Design the shaft of a belt-driven spindle motor that turns at up to 10,000 rpm and gives up to 23.5 N m. Stations run from the mounting flange's face, positive into the motor. The output end is a plain 28 h6, from -60 to 0, with an M6 end hole. A pressed-on splash ring of 28.17 mm bore ends at 6, against an M30 x 1.5 locknut from 6 to 13, which clamps a 30 mm bore ball bearing from 13 to 29. The laminated rotor core, 32 mm bore, lies from 48 to 208, a 25 mm bore bearing from 229 to 244, and a toothed ring of 20 mm bore from 254 to 261. The belt pulls with 880 N at -30. The locknut is tightened with the rotor core already fitted. We need 20,000 a year.

Everything must slide on from one end or the other, so the diameters fall both ways from a 38 mm collar between 29 and 48. The collar is the shoulder for the front bearing and the core alike.

C45 bar is turned from both ends, and the seats ground between centres. The weakest place is the 27.7 mm relief behind the thread: 880 N × 43.5 mm / 2,087 mm³ gives 18 MPa in bending, which is low for this steel even with the groove's notch effect.

The core seat is 32.05 mm, a 0.05 mm shrink fit. Carrying 23.5 N m at a friction of 0.1 needs only about 0.9 MPa of pressure, so there is no key to upset the balance. The splash ring's seat is 28.2 mm, so the ring passes freely over the 28 mm end. Two flats, 19 mm across on the 23 mm tail, take a spanner that holds the shaft against the locknut.

The part in CadQuery (millimetres):

```python
"""Shaft."""

import math
import cadquery as cq

NECK_END = 42
PLATE_T = 6
STACK = 160
STACK_FRONT = NECK_END + PLATE_T
STACK_REAR = STACK_FRONT + STACK
CORE_BORE = 32
FRONT_BEARING, FRONT_BEARING_AT = (30, 62, 16, 40.4), 13
REAR_BEARING, REAR_BEARING_AT = (25, 52, 15, 33.6), 229
FRONT_SHOULDER = FRONT_BEARING_AT + FRONT_BEARING[2]
NUT_THREAD = 30
RELIEF_W = 2.65
SHAFT_D, SHAFT_L = 28, 60
FRONT_CENTRE = 7
END_TAP, END_DRILL, REAR_CENTRE = 16, 20, 5
SLINGER_SEAT_D, SLINGER_SEAT_AT = 28.2, 1  # the slinger passes freely over the output end, and the locknut over this seat
NUT_START, COLLAR_D, SHRINK, JOURNAL_FIT = 6.2, 38, 0.05, 0.01
WAIST_D, TAIL_D, RING_SEAT_D, SHAFT_END = 30, 23, 20, 261.5
FLATS, FLATS_W = 19, 8  # a spanner holds the shaft against the locknut
RING_AT = 254


def slope(depth, angle):
    return depth * math.tan(math.radians(angle))


def turned(points):
    """The solid revolved about z, through (radius, z)."""
    return cq.Workplane("XZ").polyline(points).close().revolve(360, (0, 0, 0), (0, 1, 0))


def drilled(size, tap, drill, depth, start):
    """A blind hole up from z = start, threaded to the depth tap, with the point of its carbide drill."""
    return turned([(0, start), (size / 2, start), (size / 2, start + tap), (drill / 2, start + tap),
                   (drill / 2, start + depth), (0, start + depth + slope(drill / 2, 20))])


def core_pin(d, start, end, draft):
    """A round pin along z that narrows from d at start."""
    return turned([(0, start), (d / 2, start), (d / 2 - slope(abs(end - start), draft), end), (0, end)])


def shaft_steps():
    """From the output end: diameter, the station where it ends, and whether it is ground."""
    relief = FRONT_BEARING_AT + 0.5
    return [(SHAFT_D, SLINGER_SEAT_AT, True), (SLINGER_SEAT_D, NUT_START, True), (NUT_THREAD, relief - RELIEF_W, False), (NUT_THREAD - 2.3, relief, False),
            (FRONT_BEARING[0] + JOURNAL_FIT, FRONT_SHOULDER, True), (COLLAR_D, STACK_FRONT, False), (CORE_BORE + SHRINK, STACK_REAR + 2, True), (WAIST_D, REAR_BEARING_AT, False),
            (REAR_BEARING[0] + JOURNAL_FIT, REAR_BEARING_AT + REAR_BEARING[2] + 1, True), (TAIL_D, RING_AT, False), (RING_SEAT_D + 0.03, SHAFT_END, True)]


steps, start = shaft_steps(), -SHAFT_L
side = [(SHAFT_D / 2 - 0.8, start), (SHAFT_D / 2, start + 0.8)]
for k, ((d, z, _), (after, _, _)) in enumerate(zip(steps, steps[1:] + [(0, 0, 0)])):
    edge = 0 if k in (0, 2, 3) else 0.4
    side += [(d / 2, z), (after / 2 - edge, z), (after / 2, z + edge)] if after > d else [(d / 2, z - edge), (d / 2 - edge, z), (after / 2, z)]

flats = (
    cq.Workplane("XY", origin=(0, 0, RING_AT - FLATS_W))
    .pushPoints([(0, FLATS / 2 + 2), (0, -FLATS / 2 - 2)])
    .box(TAIL_D, 4, FLATS_W, centered=(True, True, False))
)

part = turned([(0, start), *dict.fromkeys(side)])
part = part.cut(drilled(6, END_TAP, 5, END_DRILL, start)).cut(flats)
# centres, 60 degrees
part = part.cut(core_pin(FRONT_CENTRE, start, start + 3, 30))
part = part.cut(turned([(0, SHAFT_END), (REAR_CENTRE / 2, SHAFT_END), (0, SHAFT_END - slope(REAR_CENTRE / 2, 60))]))

result = part
```
